A 12 mm bolt clamps a rubber mount to a car's body panel with about 5 kN, and a liner must carry that force past the rubber. On the bolt's axis the rubber has a 15.6 mm bore, is 14.7 mm high and offers a 25 mm wide end face; it should be squeezed by 2 mm and no further, and the liner must stay in it during shipping. Road salt reaches the joint, and 50,000 liners are needed a year.

The length does the main work: 12.66 mm, 2 mm less than the rubber. The bolt squeezes the rubber that far, then the liner meets the panel and takes the force metal to metal.

Strip of steel DC01, 1.21 mm thick and as wide as the liner is long, is cut off and rolled to a plain tube with a closed butt seam. This wastes less than turning and suits the quantity. The ring section is π × 15.2 × 1.21 = 58 mm², so 5 kN gives 87 MPa. Tumbling takes the burrs off the ends, so that they don't cut the rubber. Zinc plating follows, against the salt.

A 14 mm bore gives the bolt 1 mm of play all round, for scatter between bracket and panel. The outside is then 16.4 mm, 0.8 mm over the rubber's bore, and friction holds the liner's 6 g in both directions.

The liner has no flange. A drawn one, 24 mm wide, would join the tube with a 2.5 mm radius, which drawing needs. That bend would leave the flange's top flat only outside 21.4 mm, so a plain M12 hexagon head, 18 mm across flats, would sink into the rounded mouth and bear on its edge. A flange head or a stiff washer, about 26 mm wide, would sit flat, but it would press 3.1 mm outside the middle of the tube's wall and bend the flange. Reckoned as a strip, that is 5,000 × 3.1 / (π × 15.2) = 325 N·mm per mm, or 6 × 325 / 1.21² = 1,330 MPa. DC01 yields at 280 MPa at most as rolled, so even with the hardening from drawing and the ring's hoop stiffness the bend would give, and the rubber would be squeezed beyond 2 mm.

Instead, a washer under the bolt's head squeezes the rubber, and the plain tube takes the force straight on its end. The washer can sit 1.5 mm off the middle, 1 mm with the bolt and 0.5 mm on it, so it must be at least 25 + 2 × 1.5 = 28 mm wide to cover the rubber's face. A large M12 washer to ISO 7093-1, 37 mm wide and 3 mm thick, does that. It is asked of the bolt's designer, zinc-plated, with a bolt long enough to take it.

CAD program (OpenSCAD, mm):

```openscad
// Sleeve.

$fn = 96;

SHEET = 2.66;
GROMMET_LIP = 6;
SLEEVE_BORE = 14;  // a plain tube; the bolt's washer squeezes the rubber
SLEEVE_T = 1.21;
SLEEVE_SHORT = 2;  // the bolt squeezes the rubber so far before the sleeve seats
GROMMET_H = 2 * GROMMET_LIP + SHEET;
SLEEVE_L = GROMMET_H - SLEEVE_SHORT;

r = SLEEVE_BORE / 2;
eps = 0.01;

difference() {
    cylinder(r = r + SLEEVE_T, h = SLEEVE_L);
    translate([0, 0, -eps])
        cylinder(r = r, h = SLEEVE_L + 2 * eps);
}
```
